Each tool box has two of these, 200,000 a year, to hold its folding handle on the flat lid of 0.8 mm steel. The datum is the axis of a 3 mm wire bar that must turn 3 mm above the lid. The bar belongs to a link whose legs are 15 mm apart inside and 21 mm outside. The link lies almost flat toward the middle of the lid and swings up to 60 degrees, where it pulls with 91 N at the box's proof load. When the handle is let go, its 13 mm wide end comes down about 14 mm inboard of the axis and needs a rest 1.2 mm above the lid. The link can be sprung open and squeezed shut, so the bar may enter from both sides. Paint on the wire mustn't lock it.

The pull tries to peel the anchor off thin sheet, so both feet of the bar's housing need holding. The part is a 19 x 20 mm plate of 1.2 mm DC01 from a progressive die, with a slit tongue raised into a saddle.

The saddle is 12 mm wide and so fits between the link's legs. Inside it is 3.6 mm long, 0.6 mm more than the wire, for paint. The plate is left at both sides of the tongue, 0.3 mm below the legs.

Three weld projections, 0.4 mm high, lie under the part: two outboard of the saddle and one inboard, under the tongue. Neither foot can then lift alone. The lid beside these welds is still the weakest place in the handle.

The tongue runs on to 16 mm inboard, where the handle's end comes to rest on it.

The part in FreeCAD (millimetres):

```python
"""Anchor. A plate whose slit tongue is raised into a saddle over the link.

The origin lies on the lid, 3 mm below the bar's axis; X points outboard and Z up.
"""

import FreeCAD as App
import Part
from FreeCAD import Vector

STRIP = 1.2
WIRE = 3.0
PLAY = 0.6
ANCHOR_W = 20
ANCHOR_IN = 10
ANCHOR_R = 1.5
ANCHOR_OUT = 9
SADDLE_W, SADDLE_L, SADDLE_H, SLIT_X, SLIT_R = 12, 6, 2 * STRIP + WIRE + PLAY, 4.4, 0.5
TONGUE_IN = 16  # under the grip
ANCHOR_WELDS = [(6.5, -5), (6.5, 5), (-9, 0)]  # at both feet of the saddle
TIP_D, TIP_H = 1.5, 0.4  # the weld projections; each sinks into a nugget of 3


def weld_projections(points):
    """Cones under a plate that lies on z = 0. They melt into the shell that it is welded to."""
    return Part.makeCompound([
        Part.makeCone(TIP_D / 2, TIP_D / 2 + TIP_H, TIP_H, Vector(x, y, -TIP_H))
        for x, y in points
    ])


def saddle():
    """The tongue, bent up over the link."""
    outer, inner, h = SADDLE_L / 2, SADDLE_L / 2 - STRIP, STRIP / 2
    profile = [
        (ANCHOR_OUT, STRIP), (outer, STRIP), (outer, SADDLE_H),
        (-outer, SADDLE_H), (-outer, STRIP), (-TONGUE_IN, STRIP),
        (-TONGUE_IN, 0), (-inner, 0), (-inner, SADDLE_H - STRIP),
        (inner, SADDLE_H - STRIP), (inner, 0), (ANCHOR_OUT, 0),
    ]
    wire = Part.makePolygon([Vector(x, -SADDLE_W / 2, z) for x, z in profile + profile[:1]])
    body = Part.Face(wire).extrude(Vector(0, SADDLE_W, 0))
    # both sides of each bend, about the radius of the middle line
    for x, z, radius in [
        (outer, STRIP, 1.3 - h),
        (inner, 0, 1.3 + h),
        (outer, SADDLE_H, 1.7 + h),
        (inner, SADDLE_H - STRIP, 1.7 - h),
    ]:
        bends = [
            e for e in body.Edges
            if abs(abs(e.CenterOfMass.x) - x) < 1e-3 and abs(e.CenterOfMass.z - z) < 1e-3
        ]
        body = body.makeFillet(radius, bends)
    return body


def rounded_box(length, width, radius, corner):
    """A box as thick as the strip, with its upright edges rounded."""
    box = Part.makeBox(length, width, STRIP, corner)
    upright = [e for e in box.Edges if abs(e.Vertexes[0].Z - e.Vertexes[1].Z) > 1e-3]
    return box.makeFillet(radius, upright)


plate = rounded_box(
    ANCHOR_IN + ANCHOR_OUT, ANCHOR_W, ANCHOR_R, Vector(-ANCHOR_IN, -ANCHOR_W / 2, 0)
)
slit = rounded_box(ANCHOR_W, STRIP, SLIT_R, Vector(SLIT_X - ANCHOR_W, -STRIP / 2, 0))
# the window ends where the rounding of the slits begins; the tongue's foot covers the rest
window = Part.makeBox(
    ANCHOR_W, SADDLE_W, STRIP, Vector(SLIT_X - SLIT_R - ANCHOR_W, -SADDLE_W / 2, 0)
)
for y in (-(SADDLE_W + STRIP) / 2, (SADDLE_W + STRIP) / 2):
    plate = plate.cut(slit.translated(Vector(0, y, 0)))

result = (
    plate.cut(window)
    .fuse(saddle())
    .removeSplitter()
    .fuse(weld_projections(ANCHOR_WELDS))
    .cut(weld_projections(ANCHOR_WELDS).translated(Vector(0, 0, STRIP)))
    .removeSplitter()
)
Part.show(result)
```
